A small outdoor robot has a welded box body with a hinged lid. This part closes the box at the latch end. Sizes in mm from the middle of the body's bottom edge, x across, z up.

- It covers the end of a folded 3 mm floor-and-sides piece, 355 wide outside. That piece has tabs that stick out by 3: on the floor at x −147, 0 and 147, widths 42, 52 and 42; on each side 16 high, centred at z 28.
- Two upright 3 mm plates end here at x ±138, with tabs 16 high at z 28.
- Two draw latches mount outside at x ±145, each with M3 screws at z 65 and 56.
- The lid's skirt hangs 2 outside this wall, down to z 90. Nuts of 6.3 diameter stand inside it at z 98.5, 7.5 to either side of each latch's middle. The lid's underside is at z 109.
- Splashes and light rain. 40 a year.

The wall is a flat plate with many edges to locate, which suits the laser: 3 mm 5052, which welds well and is as thick as its neighbours, 355 mm wide and 107 mm high. That height stays under the lid and laps its skirt by 17 mm against rain.

Notches in the bottom and side edges and two slots at x ±138 take the neighbours' tabs with 0.4 mm of play, so the box holds itself square for the welder.

The lid's nuts and screw ends come right up to this wall. I cut a notch 26 mm wide and 13 mm deep in the top edge at each latch. It clears the nuts by about 2 mm at the sides and 1 mm below, at the price of a lap of only 4 mm there.

The latch screws get 4.2 mm holes for self-clinching nuts, pressed in while the plate is loose and flat. There is also a 4 mm vent.

The model, in FreeCAD:

```python
"""Rear wall, drawn lying flat: y here is the body's height z, and z = 0 is the wall's outer face."""

import FreeCAD as App
import Part
from FreeCAD import Vector

WHEEL_R = 127
CLEARANCE = 99
PLATE = 3
TUB_W = 355
AXLE_H = WHEEL_R - CLEARANCE
SIDE_X = TUB_W / 2
FLOOR_TABS = [(-147, 42), (0, 52), (147, 42)]  # middle, width
SIDE_TAB = 16
INNER_TAB = 16  # at both ends, so that one inner plate serves either side
TAB_PLAY = 0.4
REAR_WALL_H = 107
INNER_X = 138
VENT_D, VENT_AT = 4, (-167, 46)  # in the rear wall
LATCH_X, LATCH_H = 145, 73
LATCH_SCREWS = (-8, -17)
KEEPER_NOTCH = (26, 13)  # room in the rear wall for the keeper's nuts
M3_CLINCH = 4.2
SIDES = (-1, 1)
LATCH_NUTS = [(sx * LATCH_X, LATCH_H + up) for sx in SIDES for up in LATCH_SCREWS]


def block(x, y, width, height):
    """A block as thick as the plate, centred on (x, y)."""
    return Part.makeBox(width, height, PLATE, Vector(x - width / 2, y - height / 2, 0))


def rounded_block(x, y, width, height):
    """The same, with its upright edges rounded."""
    b = block(x, y, width, height)
    return b.makeFillet(PLATE, [e for e in b.Edges if e.BoundBox.ZLength > PLATE / 2])


def hole(x, y, diameter):
    """A round cutter through the plate."""
    return Part.makeCylinder(diameter / 2, PLATE, Vector(x, y, 0))


def end_wall(height):
    """An end wall, with its notches and slots for the tabs of tub and inner plates."""
    wall = rounded_block(0, height / 2, TUB_W, height)
    cutters = [block(x, 0, width + TAB_PLAY, 2 * PLATE) for x, width in FLOOR_TABS]
    for sx in SIDES:
        cutters.append(block(sx * SIDE_X, AXLE_H, 2 * PLATE, SIDE_TAB + TAB_PLAY))
        cutters.append(block(sx * INNER_X, AXLE_H, PLATE + TAB_PLAY, INNER_TAB + TAB_PLAY))
    return wall.cut(cutters)


wall = end_wall(REAR_WALL_H)
cutters = [rounded_block(sx * LATCH_X, REAR_WALL_H, KEEPER_NOTCH[0], 2 * KEEPER_NOTCH[1]) for sx in SIDES]
cutters += [hole(x, y, M3_CLINCH) for x, y in LATCH_NUTS]
cutters.append(hole(*VENT_AT, VENT_D))

result = wall.cut(cutters)
Part.show(result)
```
